This shaft carries a servo motor's rotor and drives the machine through a clamped coupling. Datum: axis and mounting face, z = 0, z rearward.

- Coupling: 8 mm bore; the shaft's tip is at z = -25. Fitters draw the coupling on with an M4 screw.
- Bearings, 8 mm bore, pressed on: z = 0.6 to 9.6, put on over the output end, and z = 94 to 101. Their inner rings are 14.4 and 12.2 mm outside.
- Rotor core: z = 23 to 87, bore 12.05 mm, with a key 2.95 mm wide whose tip is 5.2 mm from the axis and has 0.3 mm corner radii.
- Balance rings: 10 mm bore, 3 mm long, one at each end of the core.
- Encoder holder: 5.1 mm socket, 3.4 mm deep, from z = 101.5.
- A mandrel must guide the rear end during assembly; the air gap is 0.4 mm.
- Loads: 110 N radially at z = -12.5, 12 N axially, 2 N m.
- 3,000 a year.

All seats must run true within a 0.4 mm air gap. The shaft is therefore turned from 420 stainless steel, hardened, and ground in one holding between centres.

The output is 7.992 mm, so the front bearing slides over it and grips only on the 8.006 mm journal, which starts at z = -2.5. Both bearings stop against 9.95 mm shoulders, which touch only the inner rings.

Worst bending is at the front bearing: 110 N × 17.6 mm / 50.3 mm³ = 38 MPa. Peak torque adds 20 MPa of shear. Both are low for hardened steel.

The 12 mm core has a 3 mm keyway. Past the key's rounded corners, 0.31 mm of flank bears over 64 mm. At 2 N m it sees about 354 N over 20 mm², or 18 MPa.

At the rear, a 5 mm stub takes the encoder holder. The centre hole there serves first for grinding, then for the assembly mandrel. The front centre hole is threaded M4. With a 4.6 mm mouth and no relief, its 60° seat would be only 0.3 mm wide and run straight into the thread, so a burr or a bruised first turn would throw the grinding off centre. The mouth is therefore 6 mm, with a 4.3 mm relief bored to 3 mm below the end face: the seat is 0.85 mm wide and clear of the thread, of which 5 mm remain.

CAD program (CadQuery, mm):

```python
"""Shaft."""

import math
import cadquery as cq

EDGE = 0.3
LEAD = 0.5
PITCH = {2.5: 0.45, 3: 0.5, 4: 0.7}
FRONT_BEARING, FRONT_BEARING_AT = (8, 28, 9, 14.4, 22.8), 0.6  # 638-2Z
REAR_BEARING_AT = 94
STACK_AT = 23
CORE_SHEET, CORE_SHEETS = 0.5, 128  # the rotor's, whose flux is steady
CORE_L = CORE_SHEET * CORE_SHEETS
CORE_END = STACK_AT + CORE_L
BOND = 0.05  # play of a glued seat
BALANCE_BORE = 10
SHAFT_OUT, OUTPUT_D = 25, 7.992  # 8 g5
JOURNAL_D, JOURNAL_FROM = 8.006, -2.5  # 8 k5
CENTRE_THREAD, CENTRE_MOUTH = 4, 6
CENTRE_RELIEF_D, CENTRE_RELIEF = 4.3, 3  # its depth is taken from the end face
CENTRE_TAPPED = 8
RING_SEAT_D, SHOULDER_EDGE, CORE_D, KEY_W, KEY_FLOOR = BALANCE_BORE - BOND, 0.1, 12, 3, 5.1
STUB_D, STUB_FROM, SHAFT_END = 5, 101.5, 104.8
REAR_CENTRE_D, REAR_CENTRE_MOUTH, REAR_CENTRE_DEEP = 1.6, 3.35, 3.4  # DIN 332-A, for grinding and for the mandrel that guides the rotor in


def round_piece(points):
    """A round piece, from its (radius, z) outline revolved about z."""
    return cq.Workplane("XZ").polyline(points).close().revolve(360, (0, 0), (0, 1))


def drill_depth(d, tapped):
    return tapped + 3 * PITCH[d]


def centre_hole():
    """The threaded 60-degree centre hole, from z = 0 up, with a relief that keeps its seat clear of the thread."""
    thread, relief, mouth = CENTRE_THREAD / 2, CENTRE_RELIEF_D / 2, CENTRE_MOUTH / 2
    core = (CENTRE_THREAD - PITCH[CENTRE_THREAD]) / 2
    drilled = drill_depth(CENTRE_THREAD, CENTRE_TAPPED)
    seat_depth = (mouth - relief) / math.tan(math.radians(30))
    return round_piece([
        (0, 0), (mouth, 0), (relief, seat_depth), (relief, CENTRE_RELIEF), (thread, CENTRE_RELIEF),
        (thread, CENTRE_TAPPED), (core, CENTRE_TAPPED), (core, drilled), (0, drilled + 0.6 * core)])


front, rear = FRONT_BEARING_AT + FRONT_BEARING[2], REAR_BEARING_AT
out, journal, seat, core, stub = OUTPUT_D / 2, JOURNAL_D / 2, RING_SEAT_D / 2, CORE_D / 2, STUB_D / 2
shaft = round_piece([
    (0, -SHAFT_OUT), (out - LEAD, -SHAFT_OUT), (out, LEAD - SHAFT_OUT), (out, JOURNAL_FROM), (journal, JOURNAL_FROM), (journal, front),
    (seat - SHOULDER_EDGE, front), (seat, front + SHOULDER_EDGE), (seat, STACK_AT), (core, STACK_AT), (core, CORE_END - EDGE), (core - EDGE, CORE_END), (seat, CORE_END),
    (seat, rear - SHOULDER_EDGE), (seat - SHOULDER_EDGE, rear), (journal, rear), (journal, STUB_FROM - LEAD), (journal - EDGE, STUB_FROM), (stub, STUB_FROM),
    (stub, SHAFT_END - EDGE), (stub - EDGE, SHAFT_END), (0, SHAFT_END)])
shaft = shaft.cut(centre_hole().translate((0, 0, -SHAFT_OUT)))
shaft = shaft.faces(">Z").workplane().cskHole(REAR_CENTRE_D, REAR_CENTRE_MOUTH, 60, REAR_CENTRE_DEEP)
keyway = cq.Workplane("XY", origin=(0, KEY_FLOOR, STACK_AT)).box(KEY_W, CORE_D, CORE_L, centered=(True, False, False))

result = shaft.cut(keyway)
```
